- Carries one front motor of a camera quadcopter. 4,000 a year, half for each side.
- Datum: the outer root bolt; distances run along the arm toward the motor.
- Root: clamped between two flat plates by M3 bolts from below at 0 and -17 mm. The bolt at 0 passes through to the upper plate. The one at -17 finds its thread inside the arm, below the top face.
- The root's end sits in a cup of 6.55 mm radius about the bolt at -17.
- A 2 mm hex key must pass upward at -9.8 mm, 0.8 mm right of the axis on left arms and 0.8 mm left on right arms.
- Motor: centre at 126.5 mm, M3 on a 16 or 19 mm circle, on top. Its shaft clip stands out 3 mm, 7 mm across.
- Load: 20 N upward at the motor, rise at most 3 mm.
- A flat brace against the underside shares two of the motor's screws.
- Outdoors, frequent knocks.

One shape can serve both sides if it is symmetrical about its axis. The only thing that differs is the hex key's position, 0.8 mm to either side, so I make that hole a cross slot, 4.8 x 3.2 mm. It leaves over 5 mm of sheet on each side.

The arm is routed from 5.5 mm carbon-epoxy sheet with the main fibres lengthways. At 60 GPa and 12.5 mm width near the root the motor rises 20 × 126.5³ / (3 × 60,000 × 173) = 1.3 mm. The stress beside the outer bolt is about 40 MPa. From there the shaft tapers to 10 mm.

The root widens outward from a 6.5 mm round that fits the cup. A stepped hole sinks a press nut for the inner bolt: 6.5 mm wide, 1.8 mm deep, with a 3.7 mm floor below and a 3.25 mm wall.

Four radial slots take both motor circles. A blind pocket, 7.5 mm across and 3.5 mm deep, clears the shaft clip.

CAD program (CadQuery, mm):

```python
"""Front arm."""

import math
import cadquery as cq

ARM_T = 5.5
M3_HOLE = 3.2
PRESS_HOLE = 4.4
NUT_SEAT_D, NUT_SEAT_DEPTH = 6.5, 1.8  # sinks the root's nut 0.3 under the arm's face, on a floor of 3.7
FRONT_BOLT, FRONT_ANGLE, FRONT_REACH = (19, 24.5), 66, 126.5
BOLT_PITCH = 17  # outer to inner bolt
ROOT_R, ROOT_TAPER = 6.5, 8.5  # the root ends in a round about its inner bolt, and widens from there at this angle
ROOT_WIDEST, ROOT_BLEND = -4, 8
SHAFT_START, SHAFT_ROOT_W, SHAFT_BLEND = 10, 12.5, 60
SHAFT_END, SHAFT_TIP_W, NECK_BLEND = 17.5, 10, 24
MOTOR_PAD = [(-6.5, 12.5, 4), (0.5, 10, 9), (8, 11, 5), (18, 3, 4.5)]  # from the motor's centre
MOTOR_CIRCLES = (16, 19)  # M3 bolt circles of 22xx to 28xx outrunners
MOTOR_RELIEF_D, MOTOR_RELIEF_DEPTH = 7.5, 3.5  # a blind pocket for the shaft's clip
TIP_HOLE_D, TIP_HOLE_AT = 5.5, 12
STACK_X = 0.5
STACK_SQUARE = 30.5


def along(start, angle, u, v=0.0):
    """The point u along and v to the left of a line that leaves start at that angle."""
    c, s = math.cos(math.radians(angle)), math.sin(math.radians(angle))
    return (start[0] + u * c - v * s, start[1] + u * s + v * c)


def seen_from(start, angle, point):
    """How far a point lies along, and to the left of, a line that leaves start at that angle."""
    return along((0, 0), -angle, point[0] - start[0], point[1] - start[1])


MOTOR_SLOT_R = sum(MOTOR_CIRCLES) / 4
MOTOR_SLOT_RUN = (MOTOR_CIRCLES[1] - MOTOR_CIRCLES[0]) / 2
STACK_BOLT = (STACK_X + STACK_SQUARE / 2, STACK_SQUARE / 2)
FRONT_ACCESS = seen_from(FRONT_BOLT, FRONT_ANGLE, STACK_BOLT)


def flipped(corners):
    return [(x, -y, r) for x, y, r in reversed(corners)]


def rounded(corners):
    """A sketch from corners (x, y, radius)."""
    outline = cq.Wire.makePolygon([cq.Vector(x, y, 0) for x, y, _ in corners], close=True)
    sketch = cq.Sketch().face(outline)
    for x, y, radius in corners:
        sketch = sketch.vertices(cq.selectors.NearestToPointSelector((x, y, 0))).fillet(radius).reset()
    return sketch


def arm(reach):
    """An arm with its root, tapered shaft and motor pad."""
    taper = math.radians(ROOT_TAPER)
    apex = -BOLT_PITCH - ROOT_R / math.sin(taper)
    root = [(ROOT_WIDEST, (ROOT_WIDEST - apex) * math.tan(taper), ROOT_BLEND), (SHAFT_START, SHAFT_ROOT_W / 2, SHAFT_BLEND)]
    tip = [(reach - SHAFT_END, SHAFT_TIP_W / 2, NECK_BLEND), *[(reach + x, y, r) for x, y, r in MOTOR_PAD]]
    side = root + tip
    return (
        cq.Workplane("XY")
        .placeSketch(rounded([(apex, 0, ROOT_R), *side, *flipped(side)]))
        .extrude(ARM_T)
        .faces(">Z")
        .workplane(origin=(0, 0, ARM_T))
        .pushPoints([(0, 0)])
        .hole(M3_HOLE)
        .pushPoints([(-BOLT_PITCH, 0)])  # stepped hole for the press nut
        .cboreHole(PRESS_HOLE, NUT_SEAT_D, NUT_SEAT_DEPTH)
        .pushPoints([(reach + TIP_HOLE_AT, 0)])
        .hole(TIP_HOLE_D)
        .pushPoints([(reach, 0)])
        .hole(MOTOR_RELIEF_D, MOTOR_RELIEF_DEPTH)
        # radial slots, 90 degrees apart, for both of the motor's bolt circles
        .center(reach, 0)
        .polarArray(MOTOR_SLOT_R, 45, 360, 4)
        .slot2D(MOTOR_SLOT_RUN + M3_HOLE, M3_HOLE)
        .cutThruAll()
    )


x, y = FRONT_ACCESS
# lets a hex key up to the stack bolt, on either side of the frame
access = cq.Workplane("XY").center(x, 0).slot2D(2 * abs(y) + M3_HOLE, M3_HOLE, 90).extrude(ARM_T)

result = arm(FRONT_REACH).cut(access)
```
